An electrician must see through this front cover whether a two-pole, 100 A breaker's contact arms are open. Origin: middle of the panel face; x across, y up to the supply, z forward, in mm.

- Base: edge at z = 47, 66 × 149 outside. M3 screws at y = ±55.5.
- Base's middle wall, x = 0: notched from the edge at y = −7.2 to 3.2 for a crossbar that reaches z = 33.75, and at y = −21.2 to −11 for a trip bar that rises to 39.8. The cover closes the notches above them, to part the poles.
- Straps pass to the terminals through openings in the base at y = ±56 to 58, 17.2 wide at the supply and 19.4 at the load; their tops are at z = 25.5. The cover closes the openings above them.
- Trip coils at x = ±15.5, y = −40: hot, 19.5 across, tops at z = 53.7.
- Handle at x = 15.5, pivot y = 5, z = 41: skirt 16 wide, radius 36; grip 11 × 8. It swings 18° up; the cover stops it 14.5° down, against 70 N.
- Test button at x = −15.5, y = −42: stem 4, head 7; its spring works between z = 65.5 and 73.
- Arc chutes: tops at z = 46.9, y = 30 to 50, to be held down. Their gas rises at y = 51.5 to 56 and must not blow forward.
- Terminal screws at x = ±15.5, y = ±66.7, and panel screws with 8.5 heads at x = 0, y = ±66.5, are driven from the front.

Total depth, handle included: 100. Yearly need: 100,000.

The arms must be visible, so the whole cover is clear: injection-moulded flame-retardant polycarbonate, with main walls of 1.8 mm. A separate window would need its own seal.

The front is stepped. It is 69.5 mm from the panel over the terminals and 76 mm over the mechanism. The handle's skirt reaches 41 + 36 = 77 mm, so a raised fascia takes the front to 79.5 mm there. The slot is 11.8 mm wide at the front: the 11 mm grip passes, and the 16 mm skirt closes it from behind. The slot's lower end stops the handle.

A cross wall at y = 39 to 40.5 mm stands 0.1 mm above the arc chutes and keeps them down. Hollow fingers beside the supply terminals are open at their ends, so gas leaves upward and not toward the operator.

The terminal bays are open to the front. The panel screws pass through tapered holes, 8.7 mm at the narrowest. The button's stem is guided by a 4.25 mm hole under a 7.5 mm well.

The part in build123d (millimetres):

```python
"""Cover."""

from build123d import *

LENGTH, WIDTH = 150, 67
END, SIDE = LENGTH / 2, WIDTH / 2
POLE = 15.5
POLES = (POLE, -POLE)  # the mechanism stands over the first
DRAFT = 0.6
SEAM, DECK, ROOF, FASCIA = 47, 69.5, 76, 79.5
SEAM_END, SEAM_SIDE = END - 0.5, SIDE - 0.5
WALL = 1.8
ROOM_END = 51.5
CROSS_WALL = (39, 40.5)
COIL_WINDOW = (14, 9)
BAY, BAY_START, BAY_END = 8.6, 60, 73
NOTCH_W, NOTCH_D = 12, 2.6
GROOVE = [(2.1, END - 2.6), (5.4, END - 2.6), (4.9, END + 1), (2.8, END + 1)]
FIX_Y = 66.5
COVER_SCREW_Y = 55.5
COVER_SEAT = SEAM + 4.5
FASCIA_Y, FASCIA_HALF = (-27, 37.5), 11
SLOT_Y, SLOT_HALF = (-9, 23.4), 6
BUTTON_Y = -42
BUTTON_FLOOR = 65.5
STRAP_T = 3
LAP_W = 18.4
STRAP_Z = 22.5
BAR = Vector(-2, 29)
YOKE_PIN = Vector(5, 41)
NECK = 9.5
CATCH_Z = 40
SKIRT_R = 36
SKIRT_HALF = 8
POT_Y = -40
BOTH = (1, -1)
CORNERS = [(i, j) for i in BOTH for j in BOTH]
CUT = Mode.SUBTRACT


def across(face, half, x=0, mode=Mode.ADD):
    """Extrudes a side outline to both sides of x."""
    extrude(Plane.YZ.offset(x) * face, half, both=True, mode=mode)


def disc(centre, d):
    return Pos(Vector(centre)) * Face(Wire.make_circle(d / 2))


def oblong(xs, ys):
    return Pos(sum(xs) / 2, sum(ys) / 2) * Face.make_rect(abs(xs[1] - xs[0]), abs(ys[1] - ys[0]))


def upright(face, start, end, mode=Mode.ADD, draft=0):
    """Extrudes a plan outline from one height to another, narrowing by the draft."""
    way = (0, 0, end - start)
    prism = Solid.extrude((Pos(0, 0, start) * face).face(), way)
    if draft:
        prism = prism.draft(prism.faces().sort_by(Axis.Z)[1:-1], Plane((0, 0, start), z_dir=way), draft)
    add(prism, mode=mode)


def drafted(face, start, end, mode=Mode.ADD):
    upright(face, start, end, mode, DRAFT)


def about(middle, half):
    return middle - half, middle + half


def times(sign, pair):
    return sign * pair[0], sign * pair[1]


def cut_ends():
    """Cable notches, and the dovetail grooves for a phase barrier, run through base and cover."""
    for turn in (0, 180):
        for i in BOTH:
            notch = oblong(about(i * POLE, NOTCH_W / 2), (END - NOTCH_D, END + 1))
            groove = Face(Wire.make_polygon([(i * x, y) for x, y in GROOVE]))
            for face in (notch, groove):
                upright(Rot(0, 0, turn) * face, 0, ROOF, CUT, -DRAFT)


CROSSBAR_NOTCH, TRIP_NOTCH = about(BAR.X, NECK / 2 + 0.45), (-21.2, -11)


def fingers(sign):  # vents
    """The hollows of the cover's outer fingers; those at the line end are open, and vent the arc chutes past the terminals."""
    xs, ys = (POLE + BAY - 0.2 + WALL, SEAM_SIDE - WALL), (ROOM_END, END if sign > 0 else SEAM_END - WALL)
    with BuildPart(mode=Mode.PRIVATE) as hollows:
        for i in BOTH:
            drafted(oblong(times(i, xs), times(sign, ys)), SEAM, DECK - WALL)
    return hollows.part


inner, step, wall_y = SEAM_SIDE - WALL, ROOM_END - WALL, BAY_START - 2
with BuildPart() as cover:
    drafted(oblong(about(0, SEAM_SIDE), about(0, SEAM_END)), SEAM, ROOF)
    for j in BOTH:
        drafted(oblong(about(0, WIDTH), times(j, (ROOM_END - 0.3, LENGTH))), ROOF, DECK, CUT)
    fillet(cover.edges().group_by(Axis.Z)[-1], 1)
    drafted(oblong(about(POLE, FASCIA_HALF), FASCIA_Y), ROOF, FASCIA)
    fillet(cover.edges().group_by(Axis.Z)[-1], 1)
    # Rooms on each side of the middle wall; a cross wall holds the arc chutes down
    for i in BOTH:
        for ys in ((-step, CROSS_WALL[0]), (CROSS_WALL[1], step)):
            drafted(oblong(times(i, (WALL / 2, inner)), ys), SEAM, ROOF - WALL, CUT)
    drafted(oblong(about(POLE, FASCIA_HALF - WALL), (FASCIA_Y[0] + WALL, FASCIA_Y[1] - WALL - 0.5)), ROOF - WALL, FASCIA - WALL, CUT)
    for x in POLES:  # windows keep the inner end wall off the hot coils
        drafted(oblong(about(x, COIL_WINDOW[0] / 2), (-ROOM_END - 1, POT_Y)), SEAM, SEAM + COIL_WINDOW[1], CUT)
    # Terminal bays between hollow fingers
    for i, j in CORNERS:
        drafted(oblong(about(i * POLE, BAY - 0.2), times(j, (wall_y, BAY_END))), DECK, SEAM, CUT)
        drafted(oblong(times(i, (5.4, inner)), times(j, (ROOM_END, wall_y - WALL))), SEAM, DECK - WALL, CUT)
    for j in BOTH:
        add(fingers(j), mode=CUT)
        drafted(oblong(about(0, 5.9), times(j, (BAY_START + 0.6, FIX_Y + 3.5))), SEAM, DECK - WALL, CUT)
        drafted(disc((0, j * FIX_Y), 9.2), SEAM, DECK, CUT)
        drafted(disc((0, j * COVER_SCREW_Y), 7.8), DECK, COVER_SEAT, CUT)
        upright(disc((0, j * COVER_SCREW_Y), 3.4), SEAM, DECK, CUT)
    cut_ends()
    # Tongues close the base's notches, and part the terminals from the rooms
    for (y0, y1), z in ((CROSSBAR_NOTCH, BAR.Y + NECK / 2 + 0.4), (TRIP_NOTCH, CATCH_Z + 0.6)):
        drafted(oblong(about(0, WALL / 2), (y0 + 0.25, y1 - 0.25)), SEAM, z)
    for x in POLES:
        for j, half in ((1, BAY - 0.3), (-1, LAP_W / 2)):
            drafted(oblong(about(x, half), times(j, (wall_y - WALL, wall_y))), SEAM, STRAP_Z + STRAP_T + 0.4)
    # Handle slot, with a collar that follows the skirt
    drafted(oblong(about(POLE, SLOT_HALF + 1.6), (SLOT_Y[0] - WALL, SLOT_Y[1] + WALL)), FASCIA - WALL, ROOF - WALL)
    across(disc(YOKE_PIN, 2 * SKIRT_R + 0.8) & oblong(about(YOKE_PIN.X, 20), (DECK, FASCIA)), SKIRT_HALF, POLE, CUT)
    drafted(oblong(about(POLE, SLOT_HALF), SLOT_Y), DECK, FASCIA, CUT)
    # Well of the test button
    drafted(disc((-POLE, BUTTON_Y), 10.8), ROOF - WALL, BUTTON_FLOOR - WALL)
    drafted(disc((-POLE, BUTTON_Y), 7.5), ROOF, BUTTON_FLOOR, CUT)
    upright(disc((-POLE, BUTTON_Y), 4.25), SEAM, ROOF, CUT)

result = cover.part
```
